Each removable wing panel of an uncrewed aircraft ends in a rib at its inner face, against the fixed centre section. We need 48 a year.

Datum: the leading edge, y aft and z up, in mm.

- Wing profile: crest 106 high at y 234, 21 at y 658; flat underside at z -21. The skins are 0.5 thick and bonded all round.
- A nose strip's back is at y 10, and a rear spar's front at y 624. The rear spar is swept 6°, forward as it runs outboard.
- The main spar, a 50 tube, is bonded through at y 220, z 11.
- A 25 tube fixed in the centre section slides in at y 540, z 8. It pushes up with as much as 2.1 kN. Fore and aft it must be free by about 1 mm each way, since the spar locates the panel.
- An electrical socket, 34 x 18 and 9 deep, is bonded in at y 300, z 22.
- Stringers start 5 outboard of the rib.

The rib takes one concentrated load, holds a socket and glues to everything else. Birch plywood 9 mm thick does all three, is as deep as the socket's body, and is laser-cut. Its square rear end leaves a wedge of up to 1 mm at the swept spar, which thickened epoxy fills.

The sliding tube sets the thickness. Its 2.1 kN bears on 25 x 9 mm, or 9.3 MPa, and about 28 mm of wood above the hole carries it in shear at 4.2 MPa. The hole is a slot 27 x 25.25: 1 mm free each way fore and aft, but only 0.25 mm up and down, where the load acts.

The spar's hole is 50.15, for a glue line. The socket's opening is 0.08 mm larger than its body on each side. Solid wood is left round all three, and the three windows, two ahead of the spar and one behind the tube, have 7 mm corners. A slot 56 x 24 above the spar saves more weight. The rib needs no stringer notches, so its rim is unbroken.

Between the socket and the tube the rib has no windows, since about 1.5 kN of the tube's load passes there on its way to the spar. Two windows, at y 345 to 415 and 425 to 495, would save about 65 g, but leave rims 12 and 10 deep, whose second moments add up to 2046 mm⁴. The load would bend them to 1500 x 35 x 6 / 2046, or about 150 MPa, and the bonded skins at best halve it; birch plywood bears about 40. The solid wood is 115 deep at y 345, where the same load, 195 from the tube, bends it to at most 1500 x 195 x 6 / (9 x 115²), or 15 MPa. At y 495 it is 82 deep, and its shear is 1500 x 1.5 / (9 x 82), or 3 MPa.

The model, in CadQuery:

```python
"""Root rib. Here y counts from the aircraft's nose, so the brief's leading edge is at y 1900; z is the brief's. The rib is centred on x = 0."""

import math
import cadquery as cq

BOND = 0.15  # glue line
SEAM = 0.08  # the socket's play on each side
WEB = 4
FRAME = 9
JOINT = 520
JOINT_GAP = 1
PANEL_END = 2959
FLAT = 21
WEDGE = 122
NOSE_RUN = 90
ROOT_EDGE, ROOT_CHORD, ROOT_HIGH, TIP_EDGE, TIP_HIGH, CREST = 1900, 780, 106, 1975, 35, 0.3
SWEEP = 6  # the hinge line runs forward
WING_WALL = 0.5
SPAR_Y = 2120
SPAR_Z = 11
SPAR_D = 50
RIB_RIM = 10
REAR_JOINER_Y = 2440
REAR_JOINER_Z = 8
REAR_JOINER_D = 25
RIB_POSTS = (2000, 2080, 2160, 2240, 2320, 2400)
NOSE_STRIP = ((0.15, -1), (3.1, -7), (9.5, -7), (9.5, 7), (3.1, 7), (0.15, 1))  # behind each leading edge's seam, from the skin's inside
LOOM_Y = 2200
LOOM_Z = 22
PLUG_SIZE = (34, 18)
REAR_SPAR_Y = -31
HINGE_Y = ROOT_EDGE + ROOT_CHORD - WEDGE + JOINT * math.tan(math.radians(SWEEP))  # at the centre line


def blend(knots, values, t):
    """A smooth curve through the values that never overshoots them."""
    rates = [(b - a) / (q - p) for a, b, p, q in zip(values, values[1:], knots, knots[1:])]
    slopes = [rates[0], *(2 * p * q / (p + q) if p * q > 0 else 0 for p, q in zip(rates, rates[1:])), rates[-1]]
    k = min(max(sum(knot <= t for knot in knots) - 1, 0), len(rates) - 1)
    h = knots[k + 1] - knots[k]
    s = (t - knots[k]) / h
    return (1 + 2 * s) * (1 - s) ** 2 * values[k] + s * (1 - s) ** 2 * h * slopes[k] + s * s * (3 - 2 * s) * values[k + 1] + s * s * (s - 1) * h * slopes[k + 1]


def eased(points, wall):
    """Thirteen points along a cubic curve, moved in by the wall, and the curve's direction at its ends."""
    a, b, c, d = [cq.Vector(*p) for p in points]
    spots, ways = [], []
    for k in range(13):
        t, s = k / 12, 1 - k / 12
        way = ((b - a) * (s * s) + (c - b) * (2 * s * t) + (d - c) * (t * t)) * 0.25
        ways.append(way)
        spots.append(a * s**3 + b * (3 * s * s * t) + c * (3 * s * t * t) + d * t**3 + cq.Vector(way.y, -way.x).normalized() * wall)
    return spots, [ways[0], ways[-1]]


def foil_curves(chord, high, wall):
    """One side of an aerofoil from the leading edge back: the nose, and on a cambered side the run down to the wedge."""
    if high == FLAT:
        return [eased(((0, 0), (0, 0.7 * FLAT), (0.3 * NOSE_RUN, FLAT), (NOSE_RUN, FLAT)), wall)]
    crest, run = CREST * chord, (1 - CREST) * chord - WEDGE
    back = ((crest, high), (crest + 0.35 * run, high), (crest + 0.8 * run, FLAT + 0.2 * run * FLAT / WEDGE), (crest + run, FLAT))
    return [eased(((0, 0), (0, 0.5 * high), (0.35 * crest, high), (crest, high)), wall), eased(back, wall)]


def wing_at(x):
    """Leading edge, chord and height of the outer panel at x."""
    share = (x - JOINT) / (PANEL_END - JOINT)
    edge = ROOT_EDGE + share * (TIP_EDGE - ROOT_EDGE)
    return edge, HINGE_Y + WEDGE - x * math.tan(math.radians(SWEEP)) - edge, ROOT_HIGH + share * (TIP_HIGH - ROOT_HIGH)


def wing_ceiling(x, y, depth=WING_WALL + BOND):
    """Height of what fits under the upper skin."""
    edge, chord, high = wing_at(x)
    nose, back = (spots for spots, _ in foil_curves(chord, high, depth))
    spots = nose + back[1:]
    return blend([p.x for p in spots], [p.y for p in spots], min(y - edge, spots[-1].x))


RIB_FLOOR = WING_WALL + BOND - FLAT


def foil(edge, chord, high, wall):
    """The aerofoil as far back as the wedge, as a wire in (y, z)."""
    (nose, nose_ways), (back, back_ways) = foil_curves(chord, high, wall)
    ((belly, belly_ways),) = foil_curves(chord, FLAT, wall)
    belly = [(p.x, -p.y) for p in reversed(belly)]
    belly_ways = [(-way.x, way.y) for way in reversed(belly_ways)]
    steps = list(range(13))
    return (
        cq.Workplane("XY")
        .spline([(p.x, p.y) for p in nose], tangents=[(w.x, w.y) for w in nose_ways], parameters=steps, scale=False)
        .spline([(p.x, p.y) for p in back], tangents=[(w.x, w.y) for w in back_ways], parameters=steps, scale=False)
        .lineTo(back[-1].x, belly[0][1])
        .lineTo(*belly[0])
        .spline(belly, tangents=belly_ways, parameters=steps, scale=False)
        .wire()
        .translate((edge, 0, 0))
        .val()
    )


x = JOINT + JOINT_GAP + FRAME
bore = SPAR_D + BOND
edge, chord, high = wing_at(x)

# between the nose strip and the rear spar
front = edge + WING_WALL + NOSE_STRIP[2][0] + BOND / 3
rear = edge + chord - WEDGE + (REAR_SPAR_Y - WEB / 2) / math.cos(math.radians(SWEEP)) - 0.05

profile = (
    cq.Sketch()
    .face(foil(edge, chord, high, WING_WALL + BOND))
    .push([((front + rear) / 2, 0)])
    .rect(rear - front, 400, mode="i")
    .reset()
)

# no windows from the spar to the sliding tube, whose load passes there
sill = RIB_FLOOR + RIB_RIM
for y0, y1 in (
    (edge + 34, RIB_POSTS[0] - 5),
    (RIB_POSTS[0] + 5, RIB_POSTS[1] - 5),
    (REAR_JOINER_Y + 26, rear - 14),
):
    tops = [(y, wing_ceiling(x, y) - (RIB_RIM + 2)) for y in (y1, y0)]
    opening = cq.Wire.makePolygon([cq.Vector(*p) for p in ((y0, sill), (y1, sill), *tops)], close=True)
    profile = profile.face(opening.fillet2D(7, opening.Vertices()), mode="s")

profile = (
    profile.push([(SPAR_Y, SPAR_Z)])
    .circle(bore / 2, mode="s")
    .reset()
    # free fore and aft, so that the sliding tube doesn't fight the spar
    .push([(REAR_JOINER_Y, REAR_JOINER_Z)])
    .slot(2 - 0.25, REAR_JOINER_D + 0.25, mode="s")
    .reset()
    .push([(SPAR_Y, SPAR_Z + SPAR_D)])
    .slot(56 - 24, 24, mode="s")
    .reset()
    .push([(LOOM_Y, LOOM_Z)])
    .rect(PLUG_SIZE[0] + 2 * SEAM, PLUG_SIZE[1] + 2 * SEAM, mode="s")
    .reset()
    .clean()
)

result = cq.Workplane("YZ").placeSketch(profile).extrude(FRAME / 2).mirror("YZ", union=True)
```
